- Second gear of the spur stage that turns a palletising arm; it passes the motor's torque to a hollow reducer shaft.
- Datum: the shaft's flange, z = 0, z up. The flange is 142 mm across, with six M6 threads on a 126 mm circle. A 104 mm spigot rises through the gear.
- Mates with a pinion of 21 teeth, module 2.5, 20°, at 140 mm centres. The stage's ratio is 4.33.
- A bearing of 125 mm outside diameter sits on the same shaft from z = 24 up.
- Torque: 286 N m peak, about 480 N m in an emergency stop; 700 rpm; both ways; in grease.
- Play at the pitch circle: about 0.25 mm for the pair.
- Room: 350 mm across.
- 120 a year.

Ratio and centres give 91 teeth and a 227.5 mm pitch circle. The peak torque puts 286 / 0.114 = 2.5 kN on the teeth. Over a 22 mm face that is about 100 MPa at the root, easy for case-hardened 16MnCr5, which also resists wear in a drive that reverses all day.

The 22 mm width fills the height under the bearing and leaves 2 mm. The screw heads have to go somewhere too: on the gear's top they would hit the bearing's outer ring, which reaches out to their circle. So each is sunk in an 11 mm counterbore, 7 mm deep, with 15 mm of gear under it.

Six M6 at about 13 kN each hold 6 x 13 x 0.15 x 0.063 m = 0.74 kN m by friction, above the emergency stop, so I need no key.

The blank is turned from hollow bar, drilled, hobbed and hardened. Then the bore, 104.04 mm, and the seating face are ground, because these two decide how true the teeth run. Each tooth is 0.12 mm thin, half of the pair's play.

The part in build123d (millimetres):

```python
"""Centre gear."""

import math
from typing import NamedTuple
from build123d import *

LEAD_IN = 1  # chamfer at the mouth of each seat
PLAY = 0.04
METRIC = {3: (0.5, 3.4, 6.5), 4: (0.7, 4.5, 8), 5: (0.8, 5.5, 10), 6: (1, 6.6, 11), 8: (1.25, 9, 15), 10: (1.5, 11, 18), 12: (1.75, 13.5, 20), 16: (2, 17.5, 26)}


class Ring(NamedTuple):
    """Screws evenly spaced on a circle. A crowded one has one place more, for its dowel."""

    circle: float
    count: int
    size: int
    length: int
    start: float = 0
    crowded: bool = False

    def place(self, k):
        return polar(self.circle / 2, self.start + 360 * k / (self.count + self.crowded))

    @property
    def spots(self):
        return [self.place(k) for k in range(self.count)]

    @property
    def between(self):
        """The place of the dowel, halfway between two screws."""
        return self.place(-1 if self.crowded else 0.5)


MODULE = 2.5
GEAR_TEETH = 91
BACKLASH = 0.12
GEAR_W = 22
GEAR_BORE = 104
GEAR_GRIP = 15
GEAR_SCREWS = Ring(126, 6, 6, 25)


def polar(radius, angle):
    return radius * math.cos(math.radians(angle)), radius * math.sin(math.radians(angle))


def turned(points, plane=Plane.XY):
    """A solid of revolution about the plane's z axis, from its half section (radius, height)."""
    with BuildPart(mode=Mode.PRIVATE) as solid:
        with BuildSketch(Plane.XZ):
            Polygon(*points, align=None)
        revolve(axis=Axis.Z)
    return solid.part.moved(plane.location)


def steps(*rows, bore=0):
    """The half section of a stepped shaft or hole: each row is a diameter, and the heights at which it starts and ends."""
    return [(bore / 2, rows[0][1]), *((d / 2, z) for d, *ends in rows for z in ends), (bore / 2, rows[-1][2])]


def at(plane, spots, z=0):
    return [plane.location * Pos(x, y, z) for x, y in spots]


def cut(points, plane, spots=((0, 0),)):
    """Takes a turned shape out of the part, at each spot of the plane."""
    tool = turned(points)
    add([tool.moved(place) for place in at(plane, spots)], mode=Mode.SUBTRACT)


def seat(d, start, end):
    """The wall of a bore along +z, with the lead-in at its mouth."""
    return [(d / 2 + LEAD_IN, start), (d / 2, start + LEAD_IN), (d / 2, end)]


def teeth(count):
    """The outline of an involute spur gear of 20 degrees; one tooth points along x."""
    pitch = MODULE * count / 2
    base, root, tip = pitch * math.cos(math.radians(20)), pitch - 1.25 * MODULE, pitch + MODULE
    involute = lambda r: math.sqrt(max((r / base) ** 2 - 1, 0)) - math.acos(min(base / r, 1))
    half = lambda r: math.degrees((math.pi * MODULE - 2 * BACKLASH) / 4 / pitch + involute(pitch) - involute(r))
    edges = []
    for angle in (360 * k / count for k in range(count)):
        for way in (-1, 1):
            edges.append(Edge.make_three_point_arc(*[polar(r, angle + way * half(r)) for r in (max(base, root), pitch, tip)]))
            if base > root:
                edges.append(Edge.make_line(polar(root, angle + way * half(root)), polar(base, angle + way * half(base))))
        edges.append(Edge.make_line(polar(tip, angle - half(tip)), polar(tip, angle + half(tip))))
        edges.append(Edge.make_line(polar(root, angle + half(root)), polar(root, angle + 360 / count - half(root))))
    return Face(Wire.combine(edges)[0])


with BuildPart() as gear:
    extrude(teeth(GEAR_TEETH), amount=GEAR_W, dir=(0, 0, 1))
    cut([(0, 0), *seat(GEAR_BORE + PLAY, 0, GEAR_W), (0, GEAR_W)], Plane.XY)
    cut(steps((METRIC[GEAR_SCREWS.size][1], -1, GEAR_GRIP), (METRIC[GEAR_SCREWS.size][2], GEAR_GRIP, GEAR_W + 1)), Plane.XY, GEAR_SCREWS.spots)

result = gear.part
```
